- Insulates one side wall of an incubator chamber that runs up to 35 °C above the room.
- Datum: the lower rear corner, on the liner's outer face; sizes are forward, then up, in mm.
- It stands on a flat steel deck and lies against the flat liner wall.
- It must also cover the edges of the front and rear insulation, so it runs from 0 to 656 forward.
- A steel rim lies over it, 535 up at the rear and falling forward at 10 degrees. The rim must rest on its own supports.
- Two 4.2 mm screws poke 7 mm out of the liner at (143, 73) and (143, 393).
- Nuts under the rim begin 25 mm out from the liner.
- Bolts stand on the deck at -5 and 595 forward; their washers begin 21.3 mm out from the liner.
- Heat loss through this wall: 25 W at most.
- 300 a year.

Thickness is the one free size that matters. The wall covers about 0.31 m², and foam of 0.035 W/m K, 20 mm thick, passes 0.035 / 0.02 × 0.31 × 35 = 19 W. That meets the limit and stays about 5 mm clear of the nuts under the rim, but only 1.3 mm clear of the bolts' washers on the deck, so thicker foam won't fit.

The panel is a flat outline, laser-cut from 20 mm sheet and glued to the liner. Its lower edge is straight on the deck. Its top edge follows the rim's 10 degree slope but stops 3 mm below it, so a panel cut slightly tall can't lift the rim off its supports.

Two 12 mm holes go right through for the screw tips. They leave almost 4 mm all round each screw, so the foam can be glued on before the screws are driven and doesn't need careful placing, except that it mustn't hang low. The liner and rim are lowered onto the deck with the foam on, and a low panel would hold the rim off its supports. Any error in height should go up, into the 3 mm gap.

The model, in FreeCAD:

```python
"""Side foam. x runs out from the liner, y forward and z up; the brief's datum is at (-10, -295.2, 257)."""

from math import radians, tan

import FreeCAD as App
import Part
from FreeCAD import Vector


def grid(us, vs, centre=(0, 0)):
    return [(centre[0] + u, centre[1] + v) for v in vs for u in us]


CAB_D = 760
DECK_Z = 255
DECK_T = 2
TOP_Z = 807
SLOPE = 10
DECK_TOP = DECK_Z + DECK_T
REAR_Y = -CAB_D / 2
LINER_BACK = -274
LINER_FRONT = 340
LINER_T = 1.2
FOAM = 20
BAFFLE_SCREWS = grid((-152,), (330, 650))


def top_at(y):
    return TOP_Z - (y - REAR_Y) * tan(radians(SLOPE))


def holes(shape, d, points, reach=10):
    return shape.cut([
        Part.makeCylinder(d / 2, 2 * reach, Vector(-reach, y, z), Vector(1, 0, 0))
        for y, z in points
    ])


WALL_Y = LINER_BACK - LINER_T  # outer face of the liner's rear wall
FOAM_Y = (WALL_Y - FOAM, LINER_FRONT + LINER_T + FOAM)

points = [Vector(-FOAM / 2, y, DECK_TOP) for y in FOAM_Y]
points += [Vector(-FOAM / 2, y, top_at(y) - 3) for y in FOAM_Y[::-1]]
profile = Part.Face(Part.makePolygon(points + points[:1]))
p = profile.extrude(Vector(FOAM, 0, 0))
p = holes(p, 12, BAFFLE_SCREWS, FOAM)

result = p
Part.show(result)
```
